A hydraulic ram that tilts a robot's breaker is anchored on the front of the arm. Two brackets, one on each flank, hold its base pin.

- Datum: centre of the 20 mm pin. The arm's straight front edge runs 40 mm behind it, and the arm is 70 mm deep.
- The arm's flanks are 5 mm plates, 80 mm apart outside. The ram's eye is 79 mm wide and turns between the brackets.
- Ram force: 25 kN pushing and 18 kN pulling, roughly along the arm, shared by both.
- A collar 32 mm in diameter is welded round the pin on one bracket.
- A small lead guide, with a 14 x 4 mm foot, is welded on the other, 70 mm behind the pin and 30 above it.
- Exposed to rubble and to hands.
- Quantity: 100 a year.

The ram's eye is 79 mm wide and the arm 80, so a flat plate on each flank makes the fork without spacers or bends. I cut it from 10 mm S355.

Each ear takes 12.6 kN. On a 20 mm pin in 10 mm plate that presses with 63 MPa. The force acts 40 mm out from the arm's edge, where the ear is about 133 mm high, so bending there is only 17 MPa. The height is there for the weld: it spreads the load along the thin 5 mm flank.

The outline is a rough triangle that narrows to a 30 mm radius round the pin. At least 19 mm is left from the pin's centre to the edge, which holds the 32 mm collar. At the back the ear laps the flank by up to 47 mm and gives the lead guide its place.

It is tumbled to blunt the edges, and reamed in line with its partner after welding. The hole is cut at 19 mm, which leaves the reamer 0.5 mm all round; cut at the finished 20 mm, it would leave nothing to take.

The model, in FreeCAD:

```python
"""Stick ear. The brief's datum, the pin's centre, lies at (-262, -314); the arm's front is toward -x, and up is +y."""

import math
import FreeCAD as App
import Part
from FreeCAD import Vector

PIN_D, REAMING = 20, 1  # the hole is cut smaller by this much, and reamed to the pin's size after welding
TILT_PIN = (-262, -314)
EAR = [(-236, -234), (-302, -308, 30), (-215, -374), (-175, -374), (-181, -283), (-205, -238)]
EAR_T = 10


def outline(corners):
    """A face through corners; a third number rounds that corner."""
    points = [Vector(c[0], c[1], 0) for c in corners]
    runs = []
    for before, at, after, corner in zip(points[-1:] + points[:-1], points, points[1:] + points[:1], corners):
        if len(corner) > 2:
            radius = corner[2]
            back, on = (before - at).normalize(), (after - at).normalize()
            half = back.getAngle(on) / 2
            reach = radius / math.tan(half)
            crown = at + (back + on).normalize() * (radius / math.sin(half) - radius)
            runs.append((at + back * reach, crown, at + on * reach))
        else:
            runs.append((at, None, at))
    edges = []
    for (start, crown, end), following in zip(runs, runs[1:] + runs[:1]):
        if crown is not None:
            edges.append(Part.Arc(start, crown, end).toShape())
        if (following[0] - end).Length > 1e-6:
            edges.append(Part.LineSegment(end, following[0]).toShape())
    return Part.Face(Part.Wire(edges))


ear = outline(EAR).extrude(Vector(0, 0, EAR_T))
pin_hole = Part.makeCylinder((PIN_D - REAMING) / 2, EAR_T + 2, Vector(TILT_PIN[0], TILT_PIN[1], -1))
ear = ear.cut(pin_hole)

result = ear
Part.show(result)
```
